Please design the horizontal link that lets a touch panel swing out from a laboratory machine.

Take the inner pivot as datum, with x towards the outer pivot, 70 mm away. Both pivots are vertical M8 bolts. At each, nylon washers 24 mm across press on the link's top and underside with 950 N.

Two 6 mm stop pins enter the link, each 17 mm from its pivot:
- From below at the inner pivot, 9 mm deep. It must travel from -30° to +30° and stop there.
- From above at the outer pivot, 6 mm deep. It must travel from 110° to 210°.

Angles count anticlockwise from x, seen from above. The panel weighs 3.5 kg, with its centre up to 75 mm beyond the outer pivot. The link is wiped with ethanol. We build 150 a year.

The link has to carry 34 N at 145 mm, about 5 N m, and stop two joints at set angles.

I mill it from 6061 aluminium and anodise it. It is a bar 16 mm thick and 48 mm wide with fully round ends, and has 8.2 mm bores for the bolts.

The stops are arc slots cut right through, 6.5 mm wide for the 6 mm pins. Each arc's centre line ends 0.25 mm short, so the pin touches at the angle asked for. On a 17 mm radius the slot's inner edge lies at 13.75 mm, clear of the washer's edge at 12 mm. Its outer edge lies at 20.25 mm, and at least 4.8 mm of wall remains beside each slot.

The most stressed section is across the inner arc, where about 25 mm of width remains. Bending there is 5,000 / (25 x 16² / 6), or about 5 MPa, so strength is no concern.

CAD program (CadQuery, mm):

```python
"""Monitor arm."""

from math import cos, degrees, radians, sin
import cadquery as cq

MOUNT_BORE = 8.2
SWING_L = 70
SWING_W = 48
SWING_H = 16
SWING = (0, 60)
SWIVEL = (-100, 0)
STOP_R, SWING_PIN, SWIVEL_PIN = 17, 30, 210  # stop pins run in arcs; their angles count from the arm


def polar(r, angle):
    return r * cos(radians(angle)), r * sin(radians(angle))


def stop_slot(x, angles, pin):
    """The arc about (x, 0) whose ends stop a pin at these angles."""
    play = degrees(0.25 / STOP_R)
    start, end = angles[0] + play, angles[1] - play
    middle = (start + end) / 2
    inner, outer = STOP_R - (pin + 0.5) / 2, STOP_R + (pin + 0.5) / 2
    return (
        cq.Workplane("XY", origin=(x, 0, 0))
        .moveTo(*polar(outer, start))
        .threePointArc(polar(outer, middle), polar(outer, end))
        .tangentArcPoint(polar(inner, end), relative=False)
        .threePointArc(polar(inner, middle), polar(inner, start))
        .tangentArcPoint(polar(outer, start), relative=False)
        .close()
        .extrude(SWING_H)
    )


def arm_blank():
    return (
        cq.Workplane("XY")
        .center(SWING_L / 2, 0)
        .slot2D(SWING_L + SWING_W, SWING_W)
        .extrude(SWING_H)
        .faces(">Z")
        .workplane(origin=(0, 0, 0))
        .pushPoints([(0, 0), (SWING_L, 0)])
        .hole(MOUNT_BORE)
    )


result = (
    arm_blank()
    .cut(stop_slot(0, [SWING_PIN - end for end in SWING[::-1]], 6))
    .cut(stop_slot(SWING_L, [SWIVEL_PIN + end for end in SWIVEL], 6))
)
```
